- A toy tarantula's third leg on the right: hairy, high-kneed, for show only.
- Datum: on the wall, under the middle of the root's face; x inward, so that the leg points to -x, y rearward, z off the wall.
- Sits on a peg 3.6 mm wide and 4.2 high, flat below and round above, which enters 6 mm. Its underside is at z = 4.
- The peg swings 2.5 mm to front and rear, and 0.5 up and down. Play can let the toe sag 1.2 mm; it must not touch the wall.
- The next leg's near side lies at y = -8.9 and swings 2.5 mm on its own.
- The root passes a shell opening that ends at y = 7 and z = 14.
- Reach at most 66 mm.
- It gets grabbed, and falls with the toy from 1 m.
- The mould opens along z; side slides are possible. 100,000 a year.

The leg in front sets the width. With both swung toward each other, 8.9 - 5 = 3.9 mm remains beside the peg's middle, so the leg is 7 mm wide and keeps 0.4 mm before the flock goes on.

It is moulded in nylon, which bends under a child's grip where a stiffer plastic might snap, and then flocked. The body is a channel with walls of about 1 mm, open underneath, so it leaves the mould straight. Round the socket the root is filled. A slide forms the socket, with 0.04 mm for glue on each side.

The crown is 11.5 mm high at the root, under the opening's 14, and rises to a knee at 26 mm. The leg turns 6 degrees rearward and reaches 56 mm. The toe's underside is 3.4 mm off the wall, which leaves about 1.7 mm after the sag and the swing.

CAD program (CadQuery, mm):

```python
"""Right leg 3."""

import math
import cadquery as cq

DRAFT = 0.7  # degrees, on all moulded walls
WALL = 1  # the spider's mouldings
LEG_WIDE = 7
LEG_BEND = 6
TOE = 7
LEG_CROWN = [(0, 18), (5, 23.8), (10, 26.3), (12.5, 26.1), (17, 27), (21, 25.4), (26, 19), (30, 11.4), (33, 8.1), (38, 7.7), (41, 6.5), (42.5, 4.8)]
LEG_ARCH = [(4, 12.3), (8, 18.4), (14, 21.6), (19.6, 18.7), (24.4, 11.6), (28.7, 4)]
LEGS = {  # the root's y, length, rim and crown; its socket's floor and depth; heading; stretch; the foot's z; the knee's rise
    1: dict(y=-34.5, root=7, rim=4.8, crown=12, socket=5.8, deep=4, heading=-33, stretch=0.83, foot=6.5, rise=0),
    2: dict(y=-10.2, root=10.5, rim=5, crown=15.2, socket=9.5, deep=6, heading=-15, stretch=1.0, foot=4.2, rise=-0.5),
    3: dict(y=2.2, root=13, rim=3.1, crown=11.5, socket=4, deep=6, heading=6, stretch=1.02, foot=3.4, rise=-1),
    4: dict(y=22, root=16, rim=5.5, crown=14.9, socket=9.2, deep=6, heading=20, stretch=1.0, foot=5.8, rise=-0.5),
}
PEG, GLUE_GAP = (3.6, 4.2), 0.04  # a link's peg for a leg, wide and high, with a round top


def polar(radius, angle, origin=(0, 0)):
    return (origin[0] + radius * math.cos(math.radians(angle)), origin[1] + radius * math.sin(math.radians(angle)))


def lean(height, draft=DRAFT):
    """How far a drafted wall leans over a height."""
    return abs(height) * math.tan(math.radians(draft))


def rib(xs, ys, root, tip, draft=DRAFT):
    """A block along z that spans xs and ys at its tip and is wider toward its root."""
    (x0, x1), (y0, y1) = sorted(xs), sorted(ys)
    wide, deep, e = x1 - x0, y1 - y0, lean(tip - root, draft)
    return (
        cq.Workplane("XY", origin=((x0 + x1) / 2, (y0 + y1) / 2, root))
        .rect(wide + 2 * e, deep + 2 * e)
        .workplane(offset=tip - root)
        .rect(wide, deep)
        .loft(ruled=True)
    )


def height_at(points, u):
    """The height at u of a fair curve through points (u, height) that never overshoots them."""
    u = min(max(u, points[0][0]), points[-1][0])
    rates = [(b[1] - a[1]) / (b[0] - a[0]) for a, b in zip(points, points[1:])]
    slopes = [rates[0], *(2 * p * q / (p + q) if p * q > 0 else 0 for p, q in zip(rates, rates[1:])), rates[-1]]
    k = max(i for i in range(len(rates)) if points[i][0] <= u)
    step = points[k + 1][0] - points[k][0]
    t = (u - points[k][0]) / step
    return (1 + 2 * t) * (1 - t) ** 2 * points[k][1] + t * t * (3 - 2 * t) * points[k + 1][1] + step * t * (1 - t) * ((1 - t) * slopes[k] - t * slopes[k + 1])


def arch(at, heading, wide, base, crown):
    """An upright arch across a limb's path."""
    shape = [(-1, 0), (-0.96, 0.85), (-0.86, 1.175), (0.86, 1.175), (0.96, 0.85), (1, 0)]
    points = [cq.Vector(*polar(side * wide / 2, heading + 90, at), base + rise * (crown - base)) for side, rise in shape]
    return cq.Wire.assembleEdges([cq.Edge.makeBezier(points), cq.Edge.makeLine(points[-1], points[0])])


def channel(path, crown, rim, wide, hollow_from=None):
    """A limb's outer body; or, from a place along it, the room under it."""
    start, end = crown[0][0], crown[-1][0]
    wall = 0 if hollow_from is None else WALL + 0.05
    first, last = (hollow_from, end - 2.4) if wall else (start, end)
    count = round((last - first) / 1.3)
    places = [first + (last - first) * k / count for k in range(count + 1)]
    if not wall:
        places = [first, first + 0.5, *places[1:-1], last - 0.65, last - 0.25, last]
    arches = []
    for u in places:
        slope = (height_at(crown, u + 0.6) - height_at(crown, u - 0.6)) / 1.2
        toe = math.sqrt(1 - (max(u - end + TOE, 0) / (TOE + 0.15)) ** 2)
        root = 1 - 0.04 * max(1 - (u - start) / 2, 0) ** 2
        top = height_at(crown, u) - wall * math.hypot(1, slope) - 6 * (1 - root)
        base = sum(height_at(rim, u + d) for d in (-2, 0, 2)) / 3 - 2.4 - wall
        arches.append(arch(*path(u), wide * toe * root - 2 * wall, base, top))
    return cq.Solid.makeLoft(arches)


def under_arch(at, heading, rim, before, after, half_width):
    """All that lies under a limb's rim: level before its arch and after it."""
    plane = cq.Plane(
        origin=(*polar(half_width, heading + 90, at), 0),
        xDir=(*polar(1, heading), 0),
        normal=(*polar(1, heading - 90), 0),
    )
    return (
        cq.Workplane(plane)
        .moveTo(*rim[0])
        .spline(rim[1:], includeCurrent=True)
        .lineTo(after, rim[-1][1])
        .lineTo(after, -20)
        .lineTo(before, -20)
        .lineTo(before, rim[0][1])
        .close()
        .extrude(2 * half_width)
    )


def leg_path(leg):
    """Place and heading along a left leg: its root points along x from the origin, then it turns; 0 is where it starts to rise."""
    turn = leg["heading"]
    radius = LEG_BEND / math.radians(turn)
    centre = (leg["root"] - LEG_BEND, radius)

    def path(u):
        if u < -LEG_BEND:
            return (leg["root"] + u, 0), 0
        heading = turn * min(1 + u / LEG_BEND, 1)
        return polar(max(u, 0), turn, polar(radius, heading - 90, centre)), heading

    return path


def peg(plane, *stations):
    """A bar with a flat underside and a round top, along a plane's normal through stations (distance, how much larger than the peg's tip)."""
    sections = []
    for along, more in stations:
        r, middle = PEG[0] / 2 + more, PEG[1] - PEG[0] / 2
        section = (
            cq.Workplane(plane)
            .workplane(offset=along)
            .moveTo(-r, middle)
            .lineTo(-r, -more)
            .lineTo(r, -more)
            .lineTo(r, middle)
            .threePointArc((0, middle + r), (-r, middle))
            .close()
        )
        sections.append(section.val())
    return cq.Solid.makeLoft(sections, True)


def leg_socket(number):
    """The blind socket in a leg's root; the peg bottoms in it."""
    floor, deep = LEGS[number]["socket"], LEGS[number]["deep"]
    return peg(cq.Plane.named("YZ", (0, 0, floor)), (0, GLUE_GAP + lean(deep)), (deep, GLUE_GAP))


def leg_forms(number):
    """A left leg's outer body, the room under it, and what lies under its rim."""
    leg = LEGS[number]
    path = leg_path(leg)
    shaped = lambda u, z: (u * leg["stretch"], z + (leg["rise"] * min(z - 4, 20) + (leg["foot"] - 4) * max(24 - z, 0) * (u > 14)) / 20)
    crown = [(-leg["root"], leg["crown"]), (-4.5, leg["crown"] + 0.3), *(shaped(*p) for p in LEG_CROWN)]
    rim = [(0, leg["rim"]), *(shaped(*p) for p in LEG_ARCH)]
    sleeve = rib((-1, leg["deep"] + WALL), (-8, 8), 30, leg["socket"] - WALL)
    hollow = cq.Workplane(obj=channel(path, crown, rim, LEG_WIDE, 1.4 - leg["root"])).cut(sleeve)
    room = max(hollow.solids().vals(), key=lambda solid: solid.Volume())
    return channel(path, crown, rim, LEG_WIDE), room, under_arch(*path(0), rim, -70, 90, 70).val()


number = 3
right = True

outer, room, under = leg_forms(number)
piece = cq.Workplane(obj=outer.cut(under, room, leg_socket(number)).clean())
if right:
    piece = piece.mirror("YZ")

result = piece
```
